Design the first reduction wheel of a servo, driven directly by the motor's pinion at up to 10,300 rpm.

Heights are from the thrust face under the gear. The motor pinion has 17 teeth, module 0.3, 20°, shift +0.5, and spans -0.7 to 2.3; its axis is 15 mm from this one. The wheel is fixed on a hardened pinion that turns on the shaft. That pinion's stub has 15 shortened teeth, 6.05 mm over the tips, and reaches from a shoulder at 1.65 down to 0.05; its end takes the thrust and must stay proud. Another wheel turns above, with its underside at 2.0. The housing is 26.7 mm wide inside, centred on the axis.

Torque at stall is 0.16 N m, reversing. The gears are greased at assembly. Make 10,000 a year.

Two numbers settle the teeth: 15 mm centres at module 0.3 make 100 in all, so 83 are left for this wheel. Its shift is -0.5 against the pinion's +0.5. The tips come to 25.2 mm, which leaves 0.75 mm to the housing's wall on each side.

Stall loads a tooth with 0.16 / 0.01245 = 13 N. On a 1.5 mm face that is about 3 x 13 / (1.5 x 0.3) = 87 MPa, so free-cutting brass does, turned in one chucking and hobbed. The hob goes 0.03 mm deeper than standard, to give the pinion's tips more room.

The wheel is a plain disc 1.5 mm thick. That fills the stub up to its shoulder, leaves 0.1 mm of steel proud for the thrust, and passes under the wheel above. The 6 mm hole is 0.05 mm smaller than the stub, whose hard teeth cut into the brass and lock it. A small chamfer at the hole's upper edge starts the press.

The part in CadQuery (millimetres):

```python
"""Wheel A, the first reduction wheel. Its underside is at z = 0, which lies 0.15 above the brief's thrust face."""

import math
import cadquery as cq


class Gear:
    def __init__(self, module, teeth, shift, face, backlash, sink=0, pressure=20):
        self.module = module
        self.teeth = teeth
        self.shift = shift
        self.face = face
        self.backlash = backlash
        self.sink = sink
        self.pressure = pressure


WHEEL_A = Gear(0.3, 83, -0.5, 1.5, 0.05, sink=0.03)
BORE_CHAMFER = 0.15
STUB_D = 6


def tip_d(gear):
    return gear.module * (gear.teeth + 2 + 2 * gear.shift)


def root_d(gear):
    return tip_d(gear) - 4.5 * gear.module - 2 * gear.sink


def polar(radius, angle):
    return radius * math.cos(angle), radius * math.sin(angle)


def gear_outline(gear):
    """Involute teeth, the first on +x."""
    pressure = math.radians(gear.pressure)
    pitch_r = gear.module * gear.teeth / 2
    base_r, root_r, tip_r = pitch_r * math.cos(pressure), root_d(gear) / 2, tip_d(gear) / 2
    thickness = gear.module * (math.pi / 2 + 2 * gear.shift * math.tan(pressure)) - gear.backlash
    step = 2 * math.pi / gear.teeth

    def half_angle(r):
        roll = math.acos(base_r / r)
        return thickness / (2 * pitch_r) + math.tan(pressure) - pressure - math.tan(roll) + roll

    radii = [root_r + (tip_r - root_r) * (k / 4) ** 1.5 for k in range(5)]
    foot = half_angle(root_r)
    outline = cq.Workplane("XY").moveTo(*polar(root_r, -foot))
    for k in range(gear.teeth):
        middle = k * step
        rising = [polar(r, middle - half_angle(r)) for r in radii]
        falling = [polar(r, middle + half_angle(r)) for r in reversed(radii)]
        outline = (
            outline.spline(rising[1:], includeCurrent=True)
            .threePointArc(polar(tip_r, middle), falling[0])
            .spline(falling[1:], includeCurrent=True)
            .threePointArc(polar(root_r, middle + step / 2), polar(root_r, middle + step - foot))
        )
    return outline.close()


gear = WHEEL_A
bore = STUB_D

wheel = gear_outline(gear).extrude(gear.face)
wheel = wheel.cut(cq.Workplane("XY").circle(bore / 2).extrude(gear.face))
wheel = wheel.faces(">Z").edges(cq.selectors.RadiusNthSelector(0)).chamfer(BORE_CHAMFER)

result = wheel
```
